Needed: the rocking arm that joins a drive wheel and a front caster on each side of a delivery robot. 3,000 a year, and one design should fit both sides.

Seen from the side, y rearward from the wheel's axle, z from the floor. The arm pivots at y −85, z 118 on two flanged bushes, 18 mm outside and 12 long, pressed in from both faces; their flanges are 1 mm. The motor's axle lies at y 0, z 70: 15 mm round with flats 12 apart above and below, and it must come out downward. It brings 9 N·m and 165 N, or 500 N in a knock. The caster's steel foot bolts on from below at z 101, four M5 at y −128 and −108, 16 mm apart across the arm.

A rubber stop, 20 mm across, hangs over y 8 with its face at z 153; the arm should meet it after about 9 degrees. There is 32 mm between pivot shoulder and motor brake.

The bushes want a true bore and the axle a tight slot, so I mill it from 6061-T6. At 30 mm thick it fills the room, less a 1 mm bush flange and 1 mm to the brake. It is the same from both faces, so one piece serves left and right.

The axle sits in a slot 15.1 mm wide, open below, with its upper flat against the slot's end. The seat for a screwed cap lies 0.3 mm above the lower flat, so the cap grips the axle before it seats. Two M5 threads, 13 mm either side, hold it.

Over the pivot the arm is 35 mm high. A 500 N knock at 85 mm gives 42.5 N·m, or about 8 MPa beside the bore. The top face at z 136 meets the stop at 9.2 degrees. The nose is flat underneath at z 101 for the foot, and the bore has 0.5 mm lead-ins for pressing.

CAD program (build123d, mm):

```python
"""Wheel carrier. The rocker; the same piece serves both sides."""

import math
from build123d import *

X, Y, Z = Vector(1, 0, 0), Vector(0, 1, 0), Vector(0, 0, 1)
SIDES = (1, -1)  # right, left
PITCH = {3: 0.5, 4: 0.7, 5: 0.8, 6: 1, 8: 1.25}
CASTER_H = 95
WHEEL_D = 140
AXLE_D = 15
AXLE_FLATS = 12
AXLE_Z = WHEEL_D / 2
PIVOT_Y = -85
PIVOT_Z = 118
BUSH_D = 18
CARRIER_X, CARRIER_Y, CARRIER_TOP, CARRIER_NOSE, CARRIER_KNEE_Y = (93, 123), (-138, 28), 136, (-100, 122), -70
FOOT_T, FOOT_SCREW_X, FOOT_SCREW_Y = 6, 8, (-128, -108)
FOOT_TOP = CASTER_H + FOOT_T
CAP_SCREW_Y = 13
AXLE_SQUEEZE = 0.3


def tan(degrees):
    return math.tan(math.radians(degrees))


def facing(point, way):
    """A place at point whose z axis points along way."""
    way = Vector(way)
    return Location(Plane(point, x_dir=Y if abs(way.X) > 0.9 else X, z_dir=way))


def block(x, y, z, mode=Mode.ADD):
    """A box between the limits x, y and z."""
    with Locations((sum(x) / 2, sum(y) / 2, sum(z) / 2)):
        Box(*(abs(b - a) for a, b in (x, y, z)), mode=mode)


def barrel(points, way, d, length, draft=0, mode=Mode.ADD):
    """A cylinder from each point along way; with draft it widens as it goes."""
    with Locations(*(facing(p, way) for p in points)):
        if draft:
            Cone(d / 2, d / 2 + length * tan(draft), length, align=(Align.CENTER, Align.CENTER, Align.MIN), mode=mode)
        else:
            Cylinder(d / 2, length, align=(Align.CENTER, Align.CENTER, Align.MIN), mode=mode)


def bore(points, way, d, depth, draft=0):
    """A hole from each point along way; with draft it narrows as it goes."""
    barrel(points, way, d, depth, -draft, Mode.SUBTRACT)


CARRIER_WEB, CARRIER_T = sum(CARRIER_X) / 2, CARRIER_X[1] - CARRIER_X[0]
CARRIER_SEAT = AXLE_Z - AXLE_FLATS / 2 + AXLE_SQUEEZE  # the cap squeezes the axle before it seats
AXLE_SLOT, LEAD_IN = AXLE_D + 0.1, 0.5
END_THREAD = {5: (14, 18), 8: (19, 24)}  # depth of thread and of the drilled hole
CAP_TAPS = [(CARRIER_WEB, e * CAP_SCREW_Y, CARRIER_SEAT) for e in SIDES]
FOOT_TAPS = [(CARRIER_WEB + e * FOOT_SCREW_X, y, FOOT_TOP) for y in FOOT_SCREW_Y for e in SIDES]


def carrier_outline():
    """The rocker seen from its side, in (y, z)."""
    front, rear = CARRIER_Y
    with BuildSketch() as outline:
        Polygon((rear, CARRIER_SEAT), (rear, CARRIER_TOP), (CARRIER_NOSE[0], CARRIER_TOP), (front, CARRIER_NOSE[1]), (front, FOOT_TOP), (CARRIER_KNEE_Y, FOOT_TOP),
                (-rear, CARRIER_SEAT), align=None)
        fillet([v for v in outline.vertices() if v.X in (CARRIER_KNEE_Y, CARRIER_NOSE[0])], 20)
        fillet([v for v in outline.vertices() if abs(v.X) == rear or v.X == front], 2)
    return outline.sketch


with BuildPart() as part:
    extrude(Plane.YZ.offset(CARRIER_X[0]) * carrier_outline(), amount=CARRIER_T)
    block(CARRIER_X, (-AXLE_SLOT / 2, AXLE_SLOT / 2), (0, AXLE_Z + AXLE_FLATS / 2), Mode.SUBTRACT)
    bore([(CARRIER_X[0], PIVOT_Y, PIVOT_Z)], X, BUSH_D, CARRIER_T)
    for x, way in zip(CARRIER_X, (X, -X)):
        bore([(x, PIVOT_Y, PIVOT_Z)], way, BUSH_D + 2 * LEAD_IN, 2 * LEAD_IN, 45)
    for d, depth in zip((5, 5 - PITCH[5]), END_THREAD[5]):
        bore(CAP_TAPS + FOOT_TAPS, Z, d, depth)

result = part.part
```
